Wires cross a robot joint through this tube, which also brings the output's angle back to a sensor at the far end. Heights start at the output flange's outer face, positive into the joint.

- Output flange: 19 mm bore from 0 to 10, the tube's only support. The tube turns with it.
- Motor shaft: 20 mm bore from 10.5 to 111.1, at up to 3,030 rpm. It must not touch.
- Sensor ring: 19 mm bore, 112.1 to 118.1, flush with the tube's end. An M2 set screw at 113.6 must find the same angle after each removal.
- Up to six power wires and a data pair pass through with their plugs on, so the bore should be as wide as possible. They twist by a full turn either way and bend outward at the flange.
- 15,000 a year.

The room is set by the shaft's bore outside and the plugs inside. A 2 mm wall gives a 15 mm bore, and a shank of 18.98 mm runs 0.5 mm clear of the shaft. The tube carries only itself and the sensor ring, so 6061 aluminium, turned from tube, is enough.

One end does all the holding. It is 0.03 mm over size for a 10 mm press fit, and a collar 1.5 mm thick stops it at the flange's face. The collar also gives the mouth enough metal for a 1.5 mm radius, over which the wires bend without a sharp edge.

Beyond the press fit the tube is slimmer, so only the seat is forced. At the far end, a shallow flat, 9.3 mm from the axis and 6 mm long, takes the set screw. It brings the sensor ring back to the same angle.

The model, in FreeCAD:

```python
"""Large cable tube. The output flange's outer face is at z = -73, and +z points into the joint: a height in the brief is z + 73."""

import math

import FreeCAD as App
import Part
from FreeCAD import Vector

EDGE = 0.3  # broken edge
LEAD_IN = 0.5
PLAY = 0.04  # of a pilot, on the diameter
PRESS = 0.03

spline_z = -58
bearing_w = 7
nut_t = 5
stack = 18
tube_d, tube_bore, tube_seat = 19, 15, 10

STACK_Z = -15  # stator's shoulder
MAGNET_OUT = 2
SEAL_W = 4
LIP = 1.5
SHIELD_RECESS = 2
BOARD_POST = 10
CARRIER_POST = 15
BOARD_T = 1.6
TRACK_H, RING_HUB = 3, 3
HUB_DROP, TUBE_FLAT = 2.5, 0.2
RING_T = TRACK_H + RING_HUB
TUBE_COLLAR = 1.5

# the stack, from the output to the lid
hub_z = spline_z - SEAL_W - 1 - tube_seat
nut_z = STACK_Z + stack + MAGNET_OUT
rear_z = nut_z + nut_t + 0.5
deck_z = rear_z + bearing_w + LIP + SHIELD_RECESS  # top of the end shield
board_z = deck_z + BOARD_POST
carrier_z = board_z + BOARD_T + CARRIER_POST

bore, r, low, top = tube_bore / 2, (tube_d + PRESS) / 2, hub_z - TUBE_COLLAR, carrier_z - HUB_DROP
shank = (tube_d - PLAY / 2) / 2

points = [(bore + TUBE_COLLAR, low), (r + 2, low), (r + 2, hub_z), (r, hub_z), (r, hub_z + tube_seat), (shank, hub_z + tube_seat + LEAD_IN),
          (shank, top - EDGE), (shank - EDGE, top), (bore + EDGE, top), (bore, top - EDGE), (bore, low + TUBE_COLLAR)]
outline = Part.makePolygon([Vector(x, 0, z) for x, z in points])

# the wires bend out over this mouth
bend = TUBE_COLLAR * (1 - math.sqrt(0.5))
mouth = Part.Arc(Vector(bore, 0, low + TUBE_COLLAR), Vector(bore + bend, 0, low + bend), Vector(bore + TUBE_COLLAR, 0, low)).toShape()

profile = Part.Face(Part.Wire(outline.Edges + [mouth]))
tube = profile.revolve(Vector(0, 0, 0), Vector(0, 0, 1), 360)

# on this flat the sensor ring's set screw finds the same angle again
flat = Part.makeBox(2 * TUBE_FLAT, tube_d, RING_T, Vector(-tube_d / 2 - TUBE_FLAT, -tube_d / 2, top - RING_T))
tube = tube.cut(flat)

result = tube
Part.show(result)
```
